- The moving rear handle of a one-hand rivet tool; 20,000 a year.
- Datum: the pin that joins it to the pull rod, with the tool locked and the rod horizontal.
- Further pins, all 5 x 18 mm dowels held tight in this piece: the link's, 13.05 mm ahead and 7.45 mm below; the opening spring's, 4.5 mm ahead and 17.5 mm below.
- Between its sides: rod 12.4 mm wide, link 12 mm, spring 12.2 mm.
- Its upper end works between casting walls 18.6 mm apart.
- The palm presses 135 mm below and 48 mm behind the datum, on a soft cover 3 mm thick that slides on along an arc and must not creep off.
- It stores three nosepieces with M8 x 0.75 threads and 11.5 mm heads.
- Loads: 400 N from the hand; up to 6.5 kN at the rod's pin and 6.9 kN at the link's.
- Outdoor use.

Two close pins carry kilonewtons while the hand bends a long arm, so I want a deep, light section: a channel pressed from 2 mm C45 sheet. It is 17 mm wide outside and 13 mm inside, which takes the 12.4 mm rod and passes between the casting walls.

Each ear bears on its dowel over 2 × 5 mm. At 6.9 kN that is 345 MPa, so the piece is hardened. The pin seats are honed in line afterwards to 4.98 mm, for a tight fit.

The back is straight below the ears and holds three M8 x 0.75 holes at 12.5 mm pitch, so the heads stand 1 mm apart. The sides there are 14 mm deep. Further down, the back follows a 112 mm arc for the cover, and small 0.6 mm barbs on the edges hold it.

Between the ears the back is cut away in a scoop with 6 mm corners. The highest stress is near here, an estimated 690 MPa at 400 N, still to be tested.

CAD program (FreeCAD, mm):

```python
"""Lever, in its locked place. X runs back and Z up; the brief's datum, the rod's pin, is at x = 40, z = -5."""

import FreeCAD as App
import Part
from FreeCAD import Vector
from math import acos, atan2, cos, degrees, dist, radians, sin


def polar(centre, r, angle):
    return centre[0] + r * cos(radians(angle)), centre[1] + r * sin(radians(angle))


def space(point, y=0):
    return Vector(point[0], y, point[1])


def arc(start, middle, end):
    return Part.Arc(space(start), space(middle), space(end)).toShape()


def lines(*points):
    return Part.makePolygon([space(p) for p in points]).Edges


PIVOT = (16, -13.5)
LINK_LENGTH = 11
LINK_RISE = 5.5
LINK_PIN = polar(PIVOT, LINK_LENGTH, LINK_RISE)
ROD_PIN, SPRING_PIN = (40, -5), (35.5, -22.5)  # the rod's pin passes under the bore in the rod that lets broken-off rivet stems out
PIN_SEAT = 4.98
NOSE_THREAD = 8
SHEET, LEVER_HALF, LEVER_R, LEVER_RAKE, LEVER_KNEE = 2, 8.5, 3.2, 16.5, 22
STORE, STORE_PITCH, BACK_TOP, LEVER_DEPTH = (53, -41.7), 12.5, 19, 14
REAR_CENTRE, LEVER_BACK, INNER_CENTRE, LEVER_FRONT = (-27, -135), 112, (-27, -137), 99.8
LEVER_END, EAR_R, FLARE_R, FLARE, SCOOP_R, SCOOP_DEPTH = -31.5, 4.6, 10, 48, 6, 7.5
EAR_TOP, EAR_REACH, TOE_R = 118, 23.5, 7  # the ears' upper edge leaves the rod's pin at this angle
BARB, BARBS = 0.6, (30, 26, 5, -15)  # barbs on the edges, at these angles, keep the grip on


def on_lever(up, out=0):
    """A place by the lever's straight back, from the middle nosepiece."""
    return polar(polar(STORE, out, LEVER_RAKE), up, LEVER_RAKE + 90)


STORE_OUT = (STORE[0] - REAR_CENTRE[0]) * cos(radians(LEVER_RAKE)) + (STORE[1] - REAR_CENTRE[1]) * sin(radians(LEVER_RAKE))
KNEE_TURN = degrees(acos((LEVER_KNEE + STORE_OUT) / (LEVER_KNEE + LEVER_BACK)))
KNEE_ANGLE = LEVER_RAKE + KNEE_TURN
STORES = [STORE_PITCH, 0, -STORE_PITCH]


def lever_form(inset=0, deep=30, past=0):
    """The solid that the lever's channel encloses, inset from its outside. Between the ears the back is flared and cut away."""
    start = LEVER_END - 1 - past
    knee_centre = polar(REAR_CENTRE, LEVER_BACK + LEVER_KNEE, KNEE_ANGLE)
    knee_end = polar(knee_centre, LEVER_KNEE, LEVER_RAKE + 180)
    flare_start = on_lever(BACK_TOP + 1.5)
    flare_centre = on_lever(BACK_TOP + 1.5, FLARE_R)
    flare_end = polar(flare_centre, FLARE_R, LEVER_RAKE + 180 - FLARE)
    path = Part.Wire([
        arc(
            polar(REAR_CENTRE, LEVER_BACK, start),
            polar(REAR_CENTRE, LEVER_BACK, (start + KNEE_ANGLE) / 2),
            polar(REAR_CENTRE, LEVER_BACK, KNEE_ANGLE),
        ),
        arc(
            polar(REAR_CENTRE, LEVER_BACK, KNEE_ANGLE),
            polar(knee_centre, LEVER_KNEE, KNEE_ANGLE + 180 - KNEE_TURN / 2),
            knee_end,
        ),
        *lines(knee_end, flare_start),
        arc(flare_start, polar(flare_centre, FLARE_R, LEVER_RAKE + 180 - FLARE / 2), flare_end),
        *lines(flare_end, polar(flare_end, 20 + past, LEVER_RAKE + 90 - FLARE)),
    ])
    back, half, r = LEVER_BACK - inset, LEVER_HALF - inset, LEVER_R + SHEET - inset

    def across(out, y):
        """A point in the plane across the lever's arc at its start."""
        return space(polar(REAR_CENTRE, out, start), y)

    bulge = r * (1 - cos(radians(45)))
    profile = Part.Wire([
        Part.makeLine(across(back - deep, -half), across(back - r, -half)),
        Part.Arc(across(back - r, -half), across(back - bulge, bulge - half), across(back, r - half)).toShape(),
        Part.makeLine(across(back, r - half), across(back, half - r)),
        Part.Arc(across(back, half - r), across(back - bulge, half - bulge), across(back - r, half)).toShape(),
        Part.makeLine(across(back - r, half), across(back - deep, half)),
        Part.makeLine(across(back - deep, half), across(back - deep, -half)),
    ])
    return path.makePipeShell([profile], True, False)


def slab(edges):
    """The outline, extruded to both sides past the lever's width."""
    face = Part.Face(Part.Wire(edges))
    face.translate(Vector(0, -LEVER_HALF - 1, 0))
    return face.extrude(Vector(0, 2 * (LEVER_HALF + 1), 0))


tip, knee = polar(INNER_CENTRE, LEVER_FRONT, LEVER_END + 1), polar(INNER_CENTRE, LEVER_FRONT, KNEE_ANGLE - 1)
ear = polar(ROD_PIN, EAR_R, -17)
top = polar(ROD_PIN, EAR_R, EAR_TOP)
toe = polar(top, EAR_REACH, EAR_TOP + 90)
heel = on_lever(16, -LEVER_DEPTH)
scoop = on_lever(BACK_TOP, -SCOOP_DEPTH)
# the front's straight part runs tangentially into an arc that ends at the knee
straight_end = on_lever(-10, -LEVER_DEPTH)
chord_angle = degrees(atan2(knee[1] - straight_end[1], knee[0] - straight_end[0]))
bend = (chord_angle - (LEVER_RAKE - 90)) / 2
bend_middle = polar(straight_end, dist(straight_end, knee) / 2 / cos(radians(bend)), LEVER_RAKE - 90 + bend)
side = slab([
    arc(ear, polar(ROD_PIN, EAR_R, (EAR_TOP - 17) / 2), top),
    *lines(top, toe, heel, straight_end),
    arc(straight_end, bend_middle, knee),
    arc(knee, polar(INNER_CENTRE, LEVER_FRONT, (KNEE_ANGLE + LEVER_END) / 2), tip),
    *lines(tip, polar(REAR_CENTRE, 150, LEVER_END), (100, -60), on_lever(BACK_TOP, 10), scoop, ear),
])
for corner, radius in ((heel, 10), (toe, TOE_R), (scoop, SCOOP_R)):
    edge = min(side.Edges, key=lambda e: e.CenterOfMass.distanceToPoint(space(corner)))
    side = side.makeFillet(radius, [edge])
for a in BARBS:
    start = polar(INNER_CENTRE, LEVER_FRONT + BARB, a - 3)
    barb = slab(lines(
        start,
        polar(INNER_CENTRE, LEVER_FRONT + BARB, a),
        polar(INNER_CENTRE, LEVER_FRONT - BARB, a),
        start,
    ))
    side = side.fuse(barb)
for pin in (ROD_PIN, LINK_PIN, SPRING_PIN):
    side = side.cut(Part.makeCylinder(PIN_SEAT / 2, 2 * (LEVER_HALF + 1), space(pin, -LEVER_HALF - 1), Vector(0, 1, 0)))
side = side.removeSplitter()

lever = lever_form().cut(lever_form(SHEET, past=1)).common(side)
inward = space(polar((0, 0), 1, LEVER_RAKE + 180))
for up in STORES:
    lever = lever.cut(Part.makeCylinder(NOSE_THREAD / 2, 2 * SHEET, space(on_lever(up)), inward))

result = lever.removeSplitter()
Part.show(result)
```
